A rocking lever slows a toy's spring motor by its inertia. Datum: its spindle's axis, with the star wheel's axis 8 straight below in the drawing. In the toy, "up" is 15° anticlockwise from the drawing's.

- Star wheel: 12 points, 11.2 over the points and 9.3 at the roots, 0.5 thick. It lies from 0.35 to 0.85 off the spindle's step, and may shift sideways by 0.3.
- Spindle: 1.6 across with a knurl of 1.7, pressed in up to a step of 3.
- A brass weight, 6 across, goes 10 from the spindle, truly upward in the toy. Its 2.5 tail is riveted into the lever.
- The lever swings up to 7° each way, 45 times a second.
- The wheel pushes with about 0.5 N and must never lock.
- Weight must not rest on either side.
- Make 30,000 a year.

The wheel has to hit one side and then the other, so the lever is an anchor with two noses. They stand 75° apart round the wheel, two and a half of its 30° spacings, so that when one enters a gap the other meets a point.

Each nose is a 60° wedge rounded to 0.4 mm. Its tip lies 5.25 mm from the wheel's axis at mid swing, between the roots at 4.65 and the points at 5.6. The round tip slides off a point and doesn't dig in.

A tail 2.4 mm wide carries the weight on a 6 mm disc with a 2.55 mm hole. It leans 15° in the drawing, and so stands upright in the toy and favours neither nose.

I blank it from 1.2 mm DC01. That thickness covers the wheel by 0.35 mm on both sides, enough for the sideways shift, and gives the knurl a longer grip. The holes are pierced first and the outline follows.

The part in FreeCAD (millimetres):

```python
"""Pallet. An anchor over two and a half points of the escape wheel, with a tail for its weight. Origin: its spindle."""

from math import cos, radians, sin
import FreeCAD as App
import Part
from FreeCAD import Vector

PALLET_BEARING = 75
SPINDLE_D = 1.6
PALLET_RISE, PALLET_T, PALLET_SPAN, PALLET_HUB, PALLET_BACK = 8, 1.2, 37.5, 2.6, 1.8
PALLET_NOSE_AT, PALLET_NOSE_ANGLE, PALLET_FLANK, PALLET_NOSE_R = 4.85, 60, 2.1, 0.4
PALLET_TAIL = 10
PALLET_TAIL_W = 2.4
WEIGHT_D = 6
WEIGHT_TAIL = 2.5


def polar(radius, angle, centre=(0, 0)):
    return centre[0] + radius * cos(radians(angle)), centre[1] + radius * sin(radians(angle))


PALLET_TAIL_ANGLE = 180 - PALLET_BEARING  # the tail stands upright, so that its weight leans on neither nose

way, tail = 90 - PALLET_SPAN, polar(PALLET_TAIL, PALLET_TAIL_ANGLE)
nose = polar(PALLET_NOSE_AT, way, (0, -PALLET_RISE))
inner, outer = (polar(PALLET_FLANK, way + side * PALLET_NOSE_ANGLE / 2, nose) for side in (1, -1))
half = [inner, nose, outer, polar(PALLET_BACK, 90, outer)]

outline = [*half, (0, PALLET_HUB), *((-x, y) for x, y in half[::-1]), inner]
anchor = Part.Face(Part.makePolygon([Vector(x, y, 0) for x, y in outline])).extrude(Vector(0, 0, PALLET_T))

bar = Part.makeBox(PALLET_TAIL, PALLET_TAIL_W, PALLET_T, Vector(0, -PALLET_TAIL_W / 2, 0))
bar.rotate(Vector(0, 0, 0), Vector(0, 0, 1), PALLET_TAIL_ANGLE)

# the seam of the round end faces the spindle, inside the bar
end = Part.makeCylinder(WEIGHT_D / 2, PALLET_T)
end.rotate(Vector(0, 0, 0), Vector(0, 0, 1), PALLET_TAIL_ANGLE + 180)
end.translate(Vector(*tail, 0))

pallet = anchor.multiFuse([bar, end]).removeSplitter()
corners = [e for e in pallet.Edges if e.BoundBox.ZLength > PALLET_T / 2]
pallet = pallet.makeFillet(PALLET_NOSE_R, corners)

pallet = pallet.cut(Part.makeCylinder((WEIGHT_TAIL + 0.05) / 2, PALLET_T + 2, Vector(*tail, -1)))
pallet = pallet.cut(Part.makeCylinder(SPINDLE_D / 2, PALLET_T + 2, Vector(0, 0, -1)))

result = pallet
Part.show(result)
```
